Design the cover for a furnace chamber's steel shell, 383 mm wide outside and 560 mm long between its lifting lugs, with M3 threads in both long sides, 12 mm below the top of its insulation, at the middle and 240 mm to either side. With x along the shell and y across it from the centre, two rows of four plugs with live 12 mm element shanks stand on the insulation below, their heads covering 272 x 34 mm per row at y = ±62, and an 8 mm thermocouple passes the centre. The cover carries, on M3 screws over recesses 8 mm wide and 4 mm deep in the insulation, the thermocouple at (±22, 0), cable clips at (-160, 8) and (-233, -130) and a 1.2 kg blower at (±140, -182) and (±140, -106), and, by M5 threads in their feet, busbar posts at (160, 100), (160, 160), (200, -25) and (200, 160) and canopy posts at x = -155 and 235, y = -95 and 170; it works in warm air, 20 a year.

The cover closes the shell and is also the base for everything mounted above the chamber. It is 1.5 mm DC01 steel, laser-cut so that all the scattered holes are made in one step, then folded and given heat-resistant paint.

- **Skirts:** two long edges fold down 20 mm outside the 383 mm shell. They stiffen the sheet and take six M3 screws from the sides, which leaves the top free. The cover measures 384 mm inside the skirts and is 558 mm long, which leaves 0.5 mm on each side of the shell and 1 mm at each lug. At 383 and 560 mm it would have no play, and with paint on both it would not go on.
- **Element openings:** one slot of 290 x 48 mm for each row. It clears the plug heads by 7 mm across and 9 mm at the ends, so they rest on the insulation and not on steel. Each live shank stays at least 18 mm from the edge.
- **Thermocouple:** a 10 mm hole round the 8 mm sheath.
- **Mountings:** eight 4.2 mm holes take M3 nuts pressed in from below, and eight 5 mm holes take pressed M5 studs. Blower, clips and posts can then be fitted from above with the shell closed.

The part in OpenSCAD (millimetres):

```openscad
// Casing lid.

$fn = 96;
eps = 0.01;

CLEAR_3 = 3.4;
CLINCH_3 = 4.2;
CLIP_REACH = 8;

function grid(us, vs) = [for (u = us, v = vs) [u, v]];
function row(count, pitch) = [for (k = [0 : count - 1]) (k - (count - 1) / 2) * pitch];
function shifted(spots, du, dv) = [for (spot = spots) spot + [du, dv]];

SHEET = 1.5;
SHIELD_BUSH = [-225, 355];
ROOM_L = 290;
ROOM_W = 180;
HOT_T = 40;
BACKING_SIDE = 60;
BACKING_END = 95;
HOT_L = ROOM_L + 2 * HOT_T;
HOT_W = ROOM_W + 2 * HOT_T;
LINING_L = HOT_L + 2 * BACKING_END;
LINING_W = HOT_W + 2 * BACKING_SIDE;
CASING_SCREWS = row(3, 240);
CASING_SKIRT = 20;
CASING_SCREW_DOWN = 12;
SIDE_PLAY = 0.5;  // on each side of the painted shell
END_PLAY = 1;  // at each lug
ELEMENT_ROWS = 124;
PLUG_W = 22;
PROBE_D = 8;
PROBE_SCREWS = grid(row(2, 44), [0]);
PROBE_CLIPS = [[-160, 0, 0], [SHIELD_BUSH[0], -130, 90]];
PROBE_CLIP_SCREWS = [for (clip = PROBE_CLIPS)
    clip[2] != 0 ? [clip[0] - CLIP_REACH, clip[1]] : [clip[0], clip[1] + CLIP_REACH]];
BAR_X = [160, 200];
POST_Y = [[100, 160], [-25, 160]];
POSTS = [for (i = [0 : 1], y = POST_Y[i]) [BAR_X[i], y]];
CANOPY_POSTS = grid([-155, 235], [-95, 170]);
BLOWER_AT = [0, -150];
BLOWER_SCREWS = grid(row(2, 280), [-32, 44]);
ROOF_NUTS = concat(PROBE_SCREWS, PROBE_CLIP_SCREWS,
                   shifted(BLOWER_SCREWS, BLOWER_AT[0], BLOWER_AT[1]));

// Cylinders that cut from z0 to z1.
module holes(d, z0, z1, spots = [[0, 0]]) {
    for (spot = spots)
        translate([spot[0], spot[1], z0 - eps])
            cylinder(d = d, h = z1 - z0 + 2 * eps);
}

// Rectangles with round corners that cut from z0 to z1.
module pockets(width, height, z0, z1, radius, spots = [[0, 0]]) {
    for (spot = spots)
        translate([spot[0], spot[1], z0 - eps])
            linear_extrude(z1 - z0 + 2 * eps)
                offset(r = radius)
                    square([width - 2 * radius, height - 2 * radius], center = true);
}

// A rectangle from bottom to top with its two upper corners rounded.
module arch(width, bottom, top, radius) {
    hull() {
        translate([-width / 2, bottom])
            square([width, top - radius - bottom]);
        for (s = [-1, 1])
            translate([s * (width / 2 - radius), top - radius])
                circle(radius);
    }
}

// Sheet with a skirt down each side, bent at an inside radius of one thickness.
module folded() {
    inside = LINING_W + 2 * (SHEET + SIDE_PLAY);
    rotate([90, 0, 90])
        linear_extrude(LINING_L - 2 * END_PLAY, center = true)
            difference() {
                arch(inside + 2 * SHEET, -CASING_SKIRT, SHEET, 2 * SHEET);
                arch(inside, -CASING_SKIRT - eps, 0, SHEET);
            }
}

module lid() {
    difference() {
        folded();
        rotate([90, 0, 0])
            holes(CLEAR_3, -LINING_W, LINING_W, grid(CASING_SCREWS, [-CASING_SCREW_DOWN]));
        pockets(ROOM_L, PLUG_W + 26, 0, SHEET, 6, grid([0], row(2, ELEMENT_ROWS)));
        holes(PROBE_D + 2, 0, SHEET);
        holes(CLINCH_3, 0, SHEET, ROOF_NUTS);
        holes(5, 0, SHEET, concat(POSTS, CANOPY_POSTS));
    }
}

lid();
```
